Design the carrier for the drive battery and electronics under a mobile robot. It is loaded on a bench, lifted in from below and lowered again for service.

Positions are from the floor under the robot's middle, x across and y forward.
- It hangs from two cross plates with undersides at z = 226, spanning y = ±256 to ±268, with M5 threads at x = 0 and ±110, y = ±262.
- Contents: a battery of 200 x 150 x 105 mm and 3.8 kg, a computer of 115 x 105 mm, two motor drivers of 110 x 76 mm, a 100 x 80 mm circuit board and four small modules. The total is about 7 kg; allow 3 g.
- One connector faces each side at y = 105, z = 205: cut-out 82 x 35 mm, M4 screws at 103 x 32 mm. Each needs 105 mm outside, and covers stand at x = ±271, with their lower edge at z = 195.
- A breaker and a fuse block must be reachable from the left.
- The drivers and computer need cooling air.
- Keep 145 mm above the floor.
- 10 a year.

Everything must come down as one unit, so I make an open box with its own hanging flanges. It is laser-cut and folded from 2 mm 5052, which needs no tooling at ten a year.

The box is 270 mm wide and 500 mm long, with its floor 160 mm above the ground. That leaves 31 mm between each connector and the side cover. The side walls are 90 mm high and stiffen the floor. The end walls rise 66 mm and turn outward under the cross plates, where six 6.6 mm holes give the M5 screws some play. The battery lies near one end, so at 3 g that flange takes about 140 N on a 13 mm lever, about 10 MPa at the bend.

The corners stay open, so nothing is welded. Each side wall has its connector cut-out and nine slots of 6 x 60 mm for air. The left wall also has holes for the breaker and fuse block. Floor holes take the units, the board's standoffs and two press-in nuts for the battery's strap.

CAD program (build123d, mm):

```python
"""Battery tray. z = 0 is the underside of its floor, 160 above the ground. It hangs under the bulkheads by two flanges. With its two hoods off it is lowered to the floor; the data plugs are drawn, and it slides out under a skirt."""

from build123d import *

UP = (0, 0, 1)
BOTH = (-1, 1)
CLEAR = {3: 3.4, 4: 4.5, 5: 5.5, 6: 6.6, 8: 9}
CLINCH = {4: (5.4, 7.9, 2), 5: (6.4, 8.7, 2), 6: (8.7, 11, 4)}  # shank, body, height
DECK_Z, DECK_T = 320, 4
BULKHEAD_Y, BULKHEAD_T, BULKHEAD_H = 256, 12, 90
BULKHEAD_Z = DECK_Z - DECK_T - BULKHEAD_H
BULKHEAD_MID = BULKHEAD_Y + BULKHEAD_T / 2
TRAY_X, TRAY_Y, TRAY_Z, TRAY_H, TRAY_T = 135, 250, 160, 90, 2
TRAY_SCREWS = (-110, 0, 110)  # along the underside of each bulkhead
TRAY_VENT, TRAY_VENTS = (6, 60), [*range(-40, 41, 20), *range(170, 231, 20)]
TRAY_PLUG_SCREWS = (103, 32)
TRAY_PLUG_INSERT = (80, 33, 12)
TRAY_PLUG_AT = (105, 205)  # one on each side, at y, z
TRACTION, TRACTION_Y = (200, 150, 105), -160
STRAP_HOLE_X = TRACTION[0] / 2 + 18
CONTROL_HOLES = (90, 70)
CONTROL_AT = (68, -20)
STANDOFF = (4.2, 10)
TRAY_UNITS = {  # size, and the middle of each copy
    "Computer": ((115, 105, 48), [(-66, -20)]),
    "Motor driver": ((110, 76, 34), [(-66, 195), (66, 195)]),
    "Drive contactor": ((56, 44, 52), [(-45, 70)]),
    "Drive precharge": ((50, 28, 26), [(-35, 128)]),
    "Charge diode": ((50, 28, 22), [(35, 128)]),
    "Converter": ((74, 52, 30), [(45, 70)]),
}
WALL_UNITS = {"Main fuse": ((70, 28, 26), (-190, 178)), "Fuse block": ((64, 28, 26), (-112, 178))}  # outside the left wall, under the skirt's edge: size, y and z


def on(at, z=UP, x=None):
    """A place at a point, with its z axis along z."""
    return Location(Plane(origin=at, z_dir=z, x_dir=x))


def corners_of(w, l, x=0, y=0):
    return [(x + a * w / 2, y + b * l / 2) for a in BOTH for b in BOTH]


def folded(plane, middle, t, r=None):
    """The section of a bent sheet, from the corners of its middle line."""
    with BuildSketch(plane) as section:
        with BuildLine():
            FilletPolyline(*middle, radius=(r or t) + t / 2)
        trace(line_width=t)
    return section.sketch


def channel(plane, half, high, t):
    """The section of a U that stands on z = 0: its outer half width and height."""
    return folded(plane, [(t / 2 - half, high), (t / 2 - half, t / 2), (half - t / 2, t / 2), (half - t / 2, high)], t)


def unit_feet(size, x=0, y=0):
    """Two tapped holes at opposite corners under an electrical unit."""
    return [(x + s * (size[0] / 2 - 8), y + s * (size[1] / 2 - 8)) for s in BOTH]


UNIT_SCREWS = [p for size, middles in TRAY_UNITS.values() for middle in middles for p in unit_feet(size, *middle)]
STRAP_SCREWS = [(s * STRAP_HOLE_X, TRACTION_Y) for s in BOTH]
CONTROL_POSTS = corners_of(*CONTROL_HOLES, *CONTROL_AT)
TRAY_HANGERS = [(x, s * BULKHEAD_MID) for s in BOTH for x in TRAY_SCREWS]
PLUG_FEET = corners_of(*TRAY_PLUG_SCREWS)


def on_tray(s, at, floor=TRAY_Z):
    """A place outside a side wall of the tray, from its y and z; its own y points up."""
    return on((s * TRAY_X, at[0], at[1] - TRAY_Z + floor), (s, 0, 0), (0, s, 0))


def wall_screws(floor=TRAY_Z):
    plugs = [on_tray(s, TRAY_PLUG_AT, floor) * Pos(*foot) for s in BOTH for foot in PLUG_FEET]
    return plugs + [on_tray(-1, at, floor) * Pos(*foot) for size, at in WALL_UNITS.values() for foot in unit_feet(size)]


t, flange = TRAY_T, BULKHEAD_Z - TRAY_Z
end = [(BULKHEAD_Y + BULKHEAD_T, flange - t / 2), (TRAY_Y - t / 2, flange - t / 2), (TRAY_Y - t / 2, t / 2)]
with BuildPart() as tray:
    extrude(channel(Plane.XZ, TRAY_X, TRAY_H, t), amount=TRAY_Y - 2 * t, both=True)
    extrude(folded(Plane.YZ, end + [(-y, z) for y, z in end[::-1]], t), amount=TRAY_X - 2 * t, both=True)
    with BuildSketch(Plane.YZ):
        with Locations(*[(y, TRAY_H / 2) for y in TRAY_VENTS]):
            SlotOverall(TRAY_VENT[1], TRAY_VENT[0], rotation=90)
        with Locations((TRAY_PLUG_AT[0], TRAY_PLUG_AT[1] - TRAY_Z)):
            RectangleRounded(TRAY_PLUG_INSERT[0] + 2, TRAY_PLUG_INSERT[1] + 2, 2)
    extrude(amount=TRAY_X, both=True, mode=Mode.SUBTRACT)
    with Locations(*wall_screws(0)):
        Hole(CLEAR[4] / 2, t)
    with Locations(*[(x, y, flange) for x, y in TRAY_HANGERS]):
        Hole(CLEAR[6] / 2, t)
    for points, d in ((UNIT_SCREWS, CLEAR[4]), (STRAP_SCREWS, CLINCH[5][0]), (CONTROL_POSTS, STANDOFF[0])):
        with Locations(*points):
            Hole(d / 2, TRAY_T)

result = tray.part
```
